- In a drone's double spray pump, two impellers run face to face on one fixed spindle. This piece keeps them apart.
- Spindle: 5 mm, ground.
- The impellers' facing sides are 114 mm apart in their middle position. Each needs 0.2 mm of play toward this piece.
- In that position their vanes clear the housing's floor by 0.6 mm, and their backs clear the closed cans behind them by 0.3 mm.
- Suction pulls both impellers toward the middle, with about 110 N each at most (2 bar on a 26 mm eye).
- The liquid flows to each impeller through a 26 mm passage round this piece, and should be hindered as little as possible.
- Up to 9,000 rpm at its end faces, wetted by spray and fertiliser.
- The impellers are of PPS with 40% glass fibre, and each has its own motor.
- 20,000 a year.

The two impellers push toward each other, so a plain tube between them takes both thrusts, and nothing reaches the housing while these are equal. Together with the running rings at its ends, it fills 114 - 2 × 0.2 = 113.6 mm.

If one pump runs alone, its impeller pushes the tube and the other impeller along until that one's back meets its can, after 0.2 + 0.2 + 0.3 = 0.7 mm. Its own vanes meet the housing's floor after 0.6 mm, so as drawn they would grind on it. The impellers' designer is asked to make the vanes of both 0.5 mm shorter, which leaves them 0.4 mm clear; the thrust then goes through the other impeller to its can. If both run but unequally, the weaker one turns against its can under the difference, plastic on plastic; how long it stands that is still to be tested.

The impellers run on rings that are glued to its ends, so the ends are ground flat and square. The pumped liquid wets the rings.

The flow wants it thin: at 8 mm it blocks (8/26)² = 9% of the passage. The bore is 5.2 mm, an easy slide over the spindle, which leaves a wall of 1.4 mm. The end area is 29 mm², so 110 N presses with under 4 MPa.

Bare ends would rub too much, though. At their mean diameter of 6.6 mm they would run at 3.1 m/s, which makes 3.8 × 3.1 = 12 MPa·m/s; glass-filled PPS on steel stands about 1 at best, even wet. They would soon wear into the impellers. So each end has a silicon carbide ring of 12 × 5.2 × 2 mm glued on, which runs on a carbon ring of the same size; the impellers' designer is asked to have one glued to each impeller. The rings' 92 mm² bring it down to 1.2 MPa × 4.1 m/s = 4.9 MPa·m/s, and in water this pair stands over 10. The impellers turn opposite ways, and the tube is free to turn: if one drags it along, the other end runs at twice the speed, with 9.8 MPa·m/s, which the pair still stands. The tube itself is 113.6 - 4 × 2 = 105.6 mm long. The rings block 21% of the passage, but only in its last 4 mm at each impeller, where the liquid turns outward.

Fertiliser salts attack plain steel and pit 304, so it is 316, sawn from tube and tumbled.

The part in FreeCAD (millimetres):

```python
"""Spindle spacer. Between the impellers, it takes the thrust of both, through a silicon carbide ring glued to each end."""

import FreeCAD as App
import Part
from FreeCAD import Vector

PUMP_Y = 62
THRUST_RING = 2  # thickness of the ring on each end, and of the carbon ring on the impeller that it runs on
SPACER_HALF = PUMP_Y - 5.2 - 2 * THRUST_RING
d = 8
bore = 5.2
high = 2 * SPACER_HALF

ring = Part.makeCylinder(d / 2, high)
ring = ring.cut(Part.makeCylinder(bore / 2, high))

result = ring
Part.show(result)
```
